We need the barrel of a double-acting lift cylinder with a 40 mm bore, for a machine that works under water. From the shoulder of the base that closes its rear: the base's spigot, 40.9 mm across, enters 5 mm; the piston sweeps from 10 to 184; the collar of the rod gland seats at 208, with an M44 x 1.5 thread behind it and an O-ring that seals on the 40 mm bore at 186 to 191. Two steel hose bosses, 22 mm across, stand on one side at 16 and 180. Oil works at 16 MPa and can reach 18 when the load is locked. Quantity: 120 a year.

Bosses and base have to be welded on, and welding pulls a bore out of round. So the order of work shapes this part: weld the bosses, hone right through, and close the end with the base last. S355 tube welds well and is turned to 52 mm outside and 208 long.

At the rear the bore opens to 41 mm for 6 mm. That is the base's seat, and the hone runs out into it. At the front is the M44 x 1.5 thread with a 3 mm relief behind it, and a chamfer leads the gland's O-ring into the bore.

Each boss needs a flat seat, milled 23.5 mm from the axis, with a 6 mm port through it. The wall there is 3.5 mm, and 3.0 where the rear flat overlaps the base's seat, the thinnest on the barrel. Even 18 MPa would stretch it with only 18 x 20.5 / 3.0 = 123 MPa. In the thread's relief 3.7 mm are left. The gland pulls hardest when the piston stands against it at the end of its stroke, with 18 MPa on the whole bore: 18 x 1257 mm2 = 22.6 kN, which gives 40 MPa.

CAD program (CadQuery, mm):

```python
"""Barrel. z counts from the cylinder's rear pin, so the base's shoulder, from which the brief measures, lies at z = 38."""

import cadquery as cq

M44F = (44, 1.5)
PORT_D = 6
BORE = 40
BARREL_D = 52
BARREL_S = (38, 246)
PORT_S = (54, 218)
PORT_FLAT = 23.5
PORT_SEAT = 24

GLAND_THREAD = 14
BASE_SEAT = (41, 6)  # bored for the base, and the hone runs out into it

(start, end), thread, seat = BARREL_S, M44F[0] / 2, BASE_SEAT[0] / 2
shoulder = end - GLAND_THREAD
ports = [(0, s) for s in PORT_S]

# Half a turned section through (radius, z) corners.
part = (
    cq.Workplane("YZ")
    .polyline([
        (seat, start + 0.5),
        (seat + 0.5, start),
        (BARREL_D / 2, start),
        (BARREL_D / 2, end),
        (thread, end),
        (thread, shoulder + 3),
        (thread + 0.3, shoulder + 3),
        (thread + 0.3, shoulder),
        (BORE / 2 + 0.7, shoulder),
        (BORE / 2, shoulder - 0.7),
        (BORE / 2, start + BASE_SEAT[1]),
        (seat, start + BASE_SEAT[1]),
    ])
    .close()
    .revolve(360, (0, 0, 0), (0, 1, 0))
)

part = (
    part.copyWorkplane(cq.Workplane("XZ", origin=(0, PORT_FLAT, 0)))
    .pushPoints(ports)
    .rect(40, PORT_SEAT)
    .cutBlind(-10)  # seats for the port bosses
    .pushPoints(ports)
    .circle(PORT_D / 2)
    .cutBlind(8)
)

result = part
```
